A laser distance sensor has to sit beside the gripping tool of a block-laying robot. It needs a bracket.

The tool's frame is an aluminium plate, 8 mm thick. Its end edge has three M4 threads in the middle of the thickness. Take as datum the frame's rear face (y = 0, y pointing to the block) and its middle (x = 0). The threads are at x = 15, 45 and 75, y = 4. The sensor weighs 180 g and fills x 28 to 80, y −90 to −34, outside the bracket. Its M4 threads are at (36, −82) and (72, −52). The frame's other end has the same threads, and some sites will want the sensor there.

Blocks and hands will knock it: allow 100 N sideways at the free end. Wet brick dust all day. 200 a year.

All five screws are parallel, so a flat plate does it, without a bend. Being flat, it can also be turned over and used at the frame's other end.

The knock sets the thickness. 100 N at the far end, 104 mm from the frame's screws, bends the plate across their three 4.5 mm holes. With 82 mm of width and 3 mm of thickness that is about 100 MPa, half of what 304 stands before it yields. At 2 mm it would be about 230 MPa, and the sensor would stay bent out of line.

The plate reaches from y = −100 to 10: 10 mm beyond the sensor's rear, and 2 mm past the frame's front to leave metal around the edge holes. Corners are rounded to 4 mm for the hands.

Stainless needs no paint that dust would wear off. One laser cut gives the whole shape. It leaves the edges sharp, so they are deburred on both faces before a hand knocks them.

The model, in build123d:

```python
"""Sensor bracket."""

import math
from collections import namedtuple
from build123d import *

X, Y, Z = Vector(1, 0, 0), Vector(0, 1, 0), Vector(0, 0, 1)
PITCH = {3: 0.5, 4: 0.7, 5: 0.8, 6: 1, 8: 1.25, 10: 1.5, 12: 1.75, 16: 2, 20: 2.5, 24: 3}
CLEAR = {3: 3.4, 4: 4.5, 5: 5.5, 6: 6.6, 8: 9, 10: 11, 12: 13.5, 16: 17.5, 20: 22, 24: 25}
LEAD = 0.8  # lead-in chamfer of seats and spigots
Holes = namedtuple("Holes", "name points way d depth kind through sink pitch", defaults=("drill", True, None, 0))


def across(way):
    """The two axes that lie in a face which looks along way."""
    return (Y, Z) if abs(way.X) > 0.9 else (X, Z) if abs(way.Y) > 0.9 else (X, Y)


def spots(centre, way, pairs):
    u, v = across(way)
    return [Vector(centre) + u * a + v * b for a, b in pairs]


def corners(a, b):
    return [(a, b), (-a, b), (-a, -b), (a, -b)]


def tapped(name, points, way, m, depth, through=False, pitch=None):
    return Holes(name, points, way, m, depth, "tap", through, None, pitch or PITCH[m])


FRAME_T = 8
SENSOR_BRACKET = (3, 85, -100, 3)
SENSOR_SCREWS = [(36, -82), (72, -52)]
EDGE_SCREWS = [(15, FRAME_T / 2), (45, FRAME_T / 2), (75, FRAME_T / 2)]


def facing(origin, way):
    way = Vector(way)
    square = max(abs(v) for v in way) > 0.999
    return Plane(Vector(origin), across(way)[0] if square else Z if abs(way.Y) > 0.01 else Y, way)


def outline(points, radius=0):
    """A closed outline through (x, y) or (x, y, corner radius)."""
    ends = []
    for k, p in enumerate(points):
        here, r = Vector(*p[:2]), p[2] if len(p) > 2 else radius
        back, on = ((Vector(*points[(k + s) % len(points)][:2]) - here).normalized() for s in (-1, 1))
        half = math.acos(back.dot(on)) / 2
        middle = here + (back + on).normalized() * (r / math.sin(half) - r) if r else None
        ends.append((here + back * (r / math.tan(half)), middle, here + on * (r / math.tan(half))))
    edges = []
    for (start, middle, end), following in zip(ends, ends[1:] + ends[:1]):
        if middle is not None:
            edges.append(Edge.make_three_point_arc(start, middle, end))
        edges.append(Edge.make_line(end, following[0]))
    return Wire(edges)


def oblong(length, width, radius=0):
    return outline(corners(length / 2, width / 2), radius)


def prism(wire, start, end, plane=Plane.XY):
    return Solid.extrude(plane.offset(start) * Face(wire), plane.z_dir * (end - start))


def turned(profile, at=(0, 0, 0), way=Z):
    """A section of (radius, height) or (radius, height, corner radius), revolved."""
    solid = Solid.revolve(Plane.XZ * Face(outline(profile)), 360, Axis.Z)
    return solid.transform_shape(facing(at, way).reverse_transform)


def drilled(groups):
    """What drills, reamers and taps take away."""
    solids = []
    for h in groups:
        r, end = h.d / 2, h.depth + 0.5 * h.through
        section = [(0, 0.5), (h.sink[0] / 2, 0.5), (h.sink[0] / 2, -h.sink[1]), (r, -h.sink[1])] if h.sink else [(0, 0.5), (r, 0.5)]
        section.append((r, -end))
        if h.kind == "tap" and not h.through:
            r, end = (h.d - h.pitch) / 2, end + 2 * h.pitch
            section += [(r, -h.depth), (r, -end)]
        section.append((0, -end - (0 if h.through else 0.6 * r)))
        solids += [turned(section, p, h.way) for p in h.points]
    return solids


def milled(seat):
    """What the cutter takes away at a seat."""
    if isinstance(seat.size, tuple):
        return [prism(oblong(*seat.size), 0, seat.height, facing(p, seat.way)) for p in seat.points]
    r, inner = seat.size / 2, seat.keep / 2
    wall = [(r, seat.fit - LEAD), (r + LEAD, seat.fit), (r + LEAD, seat.height + 0.5)] if seat.fit else [(r, seat.height)]
    inside = [(inner - LEAD - 0.5, seat.height), (inner - LEAD - 0.5, seat.spigot + 0.5), (inner, seat.spigot - LEAD)] if inner else [(0, wall[-1][1])]
    return [turned([(inner, 0), (r, 0), *wall, *inside], p, seat.way) for p in seat.points]


def machined(blank, seats=(), holes=()):
    with BuildPart() as piece:
        add(blank)
        if seats:
            add([solid for seat in seats for solid in milled(seat)], mode=Mode.SUBTRACT)
        if holes:
            add(drilled(holes), mode=Mode.SUBTRACT)
    return piece.part


Flat = namedtuple("Flat", "rim t rounds windows threads", defaults=((), (), ()))


def flat_threads(flat):
    return [tapped(f"M{m} threads", spots(Z * flat.t, Z, places), Z, m, flat.t, True) for m, places in flat.threads]


SENSOR_PLATE = Flat(
    outline([(SENSOR_BRACKET[i], SENSOR_BRACKET[j]) for i, j in ((0, 2), (1, 2))] + [(SENSOR_BRACKET[i], FRAME_T + 2) for i in (1, 0)], 4), SENSOR_BRACKET[3],
    [(CLEAR[4], SENSOR_SCREWS + EDGE_SCREWS)],
)
flat = SENSOR_PLATE

with BuildPart() as piece:
    with BuildSketch():
        add(Face(flat.rim))
        for d, places in flat.rounds:
            with Locations(*places):
                Circle(d / 2, mode=Mode.SUBTRACT)
        for window in flat.windows:
            add(Face(window), mode=Mode.SUBTRACT)
    extrude(amount=flat.t)

result = machined(piece.part, holes=flat_threads(flat))
```
